A flooded thruster needs a streamlined cap at both ends of its 48 mm hub, and one design should serve both, 800 a year. At the front it sits on a potted disc 48 mm across; at the back it turns at 5,500 rpm on a propeller hub of 47.6 mm, where cooling water comes out of four 5 mm ports on a 27 mm circle and must get away. Both faces take two M3 cap screws, 35 mm apart across the axis, and the water carries silt and weed.

Because the same screws and nearly the same diameter appear at both ends, one moulding does for nose and tail, and 800 a year pays for a simple two-part tool. PA6-GF30 stands the knocks and doesn't corrode.

The cap is 48 mm across and 25 mm long, rounded so that weed slides off. It is hollow with a wall of 2.5 mm, which avoids sink marks and leaves a chamber for water from the four ports. Two notches in the rim, 8 mm wide and 3 mm high, let that water out; they lie at right angles to the screws, so they don't cut into the bosses.

Each screw stands in a tapered boss with its head on a seat 3 mm above the rim, sunk below the outer curve. Everything draws along the axis, so the tool parts at the rim and needs no slide.

The part in FreeCAD (millimetres):

```python
"""Nose cone."""

import math

import FreeCAD as App
import Part
from FreeCAD import Vector

CLEAR = {3: 3.4, 4: 4.5, 5: 5.5, 6: 6.6, 8: 8.4, 16: 16.5, 20: 20.5}


def ring_of(radius, count, first=0):
    """Points evenly spaced on a circle."""
    angles = [math.radians(first + 360 * k / count) for k in range(count)]
    return [(radius * math.cos(a), radius * math.sin(a)) for a in angles]


MOULD_WALL = 2.5
HUB_R = 24
CONE_LONG, CONE_SEAT, CONE_FULL, CONE_SCREWS, CONE_NOTCH = 25, 3, 0.45, ring_of(17.5, 2), (8, 3)  # one moulding is the nose cone, and turns with the propeller as the tail cone


def cone(wall=0):
    """A streamlined cap of the hub's diameter. With wall: the room inside it."""
    r, tip = HUB_R - wall, CONE_LONG - wall
    curve = Part.BezierCurve()
    curve.setPoles([Vector(r, 0, 0), Vector(r - 0.3, 0, 0.6 * tip), Vector(CONE_FULL * r, 0, tip), Vector(0, 0, tip)])
    axis = Part.LineSegment(Vector(0, 0, tip), Vector(0, 0, 0))
    base = Part.LineSegment(Vector(0, 0, 0), Vector(r, 0, 0))
    profile = Part.Face(Part.Wire([axis.toShape(), base.toShape(), curve.toShape()]))
    return profile.revolve(Vector(0, 0, 0), Vector(0, 0, 1), 360)


room = cone(MOULD_WALL)
for x, y in CONE_SCREWS:
    room = room.cut(Part.makeCone(4.8, 5.2, CONE_LONG, Vector(x, y, 0)))
nose = cone().cut(room)

# the cooling water leaves here
width, height = CONE_NOTCH
low = width / 2
high = low - height * math.tan(math.radians(5))
y0 = -1.5 * HUB_R
notch = Part.Face(Part.makePolygon([
    Vector(-low, y0, 0),
    Vector(low, y0, 0),
    Vector(high, y0, height),
    Vector(-high, y0, height),
    Vector(-low, y0, 0),
])).extrude(Vector(0, 3 * HUB_R, 0))
nose = nose.cut(notch)

for x, y in CONE_SCREWS:
    nose = nose.cut(Part.makeCone(3.1, 3.5, CONE_LONG, Vector(x, y, CONE_SEAT)))
    nose = nose.cut(Part.makeCylinder(CLEAR[3] / 2, 6, Vector(x, y, CONE_SEAT - 4)))

result = nose
Part.show(result)
```
